- Fixed nut for a hand screw that moves a motor sled, to bring a drive pinion into and out of its rack.
- Datum: middle of its seat on a 6.35 mm aluminium base plate.
- Screw: stainless, M8 x 1.25, parallel to the plate, axis 16.35 mm above the seat.
- Along the screw, a side panel stands 8.7 mm from the datum on one side, and the sled comes within 10.9 mm on the other.
- Force along the screw: 96 N at rated pull, 164 N at peak.
- Used by hand a few times a day, in grinding dust, without regular grease.
- The underside of the plate must stay flat.
- 200 a year.

A stainless screw in a dry thread wants a different metal that doesn't seize, so the nut is free-cutting brass. At this number it is simply milled from bar.

The block is 25.4 mm wide and 15.9 mm along the screw, which leaves 0.8 mm to the panel and 3 mm to the sled. The M8 thread runs through all 15.9 mm. The top stands 9 mm above the axis, so 5 mm of brass closes over the thread.

Two M4 threads in the underside, 8.5 mm each side of the middle, take countersunk screws from below, and the plate stays flat. At peak the screw's force tries to tip the block over its edge: 164 x 16.35 / 7.95 / 2 = 169 N on each screw, which is little for M4. Their drilled cores end 9.4 mm up, below the M8 bore, which starts at 12.35 mm.

CAD program (build123d, mm):

```python
"""Clutch nut. Stands on the base, so that turning the knob clockwise pushes the pinion into mesh"""

from build123d import *

Y = Vector(0, 1, 0)
Z = Vector(0, 0, 1)
BOTH = (-1, 1)
CUT = Mode.SUBTRACT
PLATE = 6.35
PITCH = {2.5: 0.45, 3: 0.5, 4: 0.7, 5: 0.8, 6: 1, 8: 1.25}
CLUTCH_Z = 22.7
LUG_W = 25.4
LUG_T = 15.9
LUG_SCREW = 8.5
LUG_SCREWS = [(s * LUG_SCREW, 0) for s in BOTH]


def at(origin, up=Z, across=None):
    """The place whose z axis is up and whose x axis is across."""
    return Plane(origin=origin, x_dir=across, z_dir=up).location


def block(x, y, z, mode=Mode.ADD):
    """A box; each side is a (from, to) pair or a centred width."""
    spans = [sorted(s) if isinstance(s, tuple) else (-s / 2, s / 2) for s in (x, y, z)]
    with Locations(tuple((a + b) / 2 for a, b in spans)):
        return Box(*(b - a for a, b in spans), mode=mode)


def drill(points, out, d, depth, mouth=None):
    """Holes into a face that looks along out, countersunk to the diameter mouth."""
    with Locations(*(at(p, out) for p in points)):
        Cylinder(d / 2, depth, align=(Align.CENTER, Align.CENTER, Align.MAX), mode=CUT)
        if mouth:
            Cone(d / 2, mouth / 2, (mouth - d) / 2, align=(Align.CENTER, Align.CENTER, Align.MAX), mode=CUT)


def tap(points, out, thread, depth):
    """Blind tapped holes, with the core drilled two pitches deeper."""
    drill(points, out, thread, depth)
    drill(points, out, round(thread - PITCH[thread], 1), depth + 2 * PITCH[thread])


def on(place, points, z=0):
    """Points of a place's xy plane, lifted by z, in the frame that the place stands in."""
    return [(place * Pos(x, y, z)).position for x, y in points]


axis_z = CLUTCH_Z - PLATE
bore = 8

with BuildPart() as lug:
    block(LUG_W, LUG_T, (0, axis_z + 9))
    drill([(0, LUG_T / 2, axis_z)], Y, bore, LUG_T)
    tap(on(Pos(), LUG_SCREWS), -Z, 4, 8)

result = lug.part
```
